This part closes the rear air outlet of a forced-air power module, letting 5.3 l/s out while keeping fingers away from live parts. Take the module's centreline and the circuit board's top face as datums. The outlet runs from the board up to the cover's underside at 33.3 mm, between walls 97.8 mm apart at the bottom and 99 mm at the top. Under the cover, the chassis rim has a seat 0.8 mm deep and 10 mm long, 105 mm wide overall. Three countersunk M2.5 cover screws cross the middle of that seat at −49, −8 and +49 mm; their heads are still 4 mm across where they enter it. The part is earthed, and must stay 2.5 mm clear of the board's live copper. We need 30,000 a year.

Galvanised steel, 0.8 mm thick, fills the seat flush and is pierced and bent in a progressive die. A flange lies under the cover and one bend, 1 mm inside, turns the vented face down.

The cover's own screws clamp the flange, so the grille needs none of its own. Its 4.4 mm holes let the screws' cones pass and bear on the cover alone. The flange is 104.6 mm wide at the screws; the vented face is 97.4 mm, to drop between the walls.

The face ends 2.9 mm above the board. A 1.6 mm board may come 0.16 mm too thick, and that leaves 2.74 mm for the 2.5 mm asked; a face 0.3 mm longer would leave only 2.44 mm. The face keeps 0.85 mm of steel under its lowest vents. It has 17 x 5 square vents of 4.5 mm at 5.4 mm pitch. Squares leave even 0.9 mm webs and about 1,700 mm² open, so the air leaves at 5.3 l/s/1,700 mm² = 3.1 m/s.

CAD program (CadQuery, mm):

```python
"""Rear grille. x = 0 is the module's centreline, z = 0 its underside, 7.1 below the board's top face; y runs to the rear from the back of the bezel."""

import cadquery as cq

SIDES = (-1, 1)
COVER_T, COVER_TOP = 0.8, 41.2
RIM = COVER_TOP - COVER_T
SCREW_X, SCREW_ROWS, PILLAR_X = 49, (37.5, 144, 188, 301), -8
COVER_SCREWS = [(s * SCREW_X, y) for y in SCREW_ROWS for s in SIDES] + [(PILLAR_X, SCREW_ROWS[-1])]
GRILLE_T, GRILLE_R, GRILLE_FRONT, GRILLE_Y, GRILLE_FOOT, GRILLE_W, GRILLE_FLANGE = 0.8, 1, 297, 306.2, 10, 97.4, 104.6
VENT, VENT_R, VENT_PITCH, VENT_COUNT, VENT_Z = 4.5, 0.5, 5.4, (17, 5), 23.9

GRILLE_EAR, GRILLE_HOLE = 7.3, 4.4

# Bent strip, drawn from the side
inner, outer = GRILLE_Y - GRILLE_T / 2, GRILLE_Y + GRILLE_T / 2
under = RIM - GRILLE_T
bend_y, bend_z = inner - GRILLE_R, under - GRILLE_R
strip = (
    cq.Workplane("YZ")
    .moveTo(GRILLE_FRONT, RIM)
    .lineTo(bend_y, RIM)
    .tangentArcPoint((outer, bend_z), relative=False)
    .lineTo(outer, GRILLE_FOOT)
    .lineTo(inner, GRILLE_FOOT)
    .lineTo(inner, bend_z)
    .tangentArcPoint((bend_y, under), relative=False)
    .lineTo(GRILLE_FRONT, under)
    .close()
    .extrude(GRILLE_W / 2, both=True)
)

flange = cq.Workplane("XY", origin=(0, GRILLE_FRONT, under)).box(
    GRILLE_FLANGE, GRILLE_EAR, GRILLE_T, centered=(True, False, False)
)

vent = cq.Workplane("XY").box(VENT, VENT, 2 * GRILLE_T).edges("|Z").fillet(VENT_R).val()
vents = (
    cq.Workplane("XZ", origin=(0, GRILLE_Y, VENT_Z))
    .rarray(VENT_PITCH, VENT_PITCH, *VENT_COUNT)
    .eachpoint(lambda loc: vent.moved(loc), True)
)

grille = (
    strip.union(flange)
    .copyWorkplane(cq.Workplane("XY", origin=(0, 0, RIM)))
    .pushPoints(COVER_SCREWS[-3:])
    .hole(GRILLE_HOLE)
    .cut(vents)
)

result = grille
```
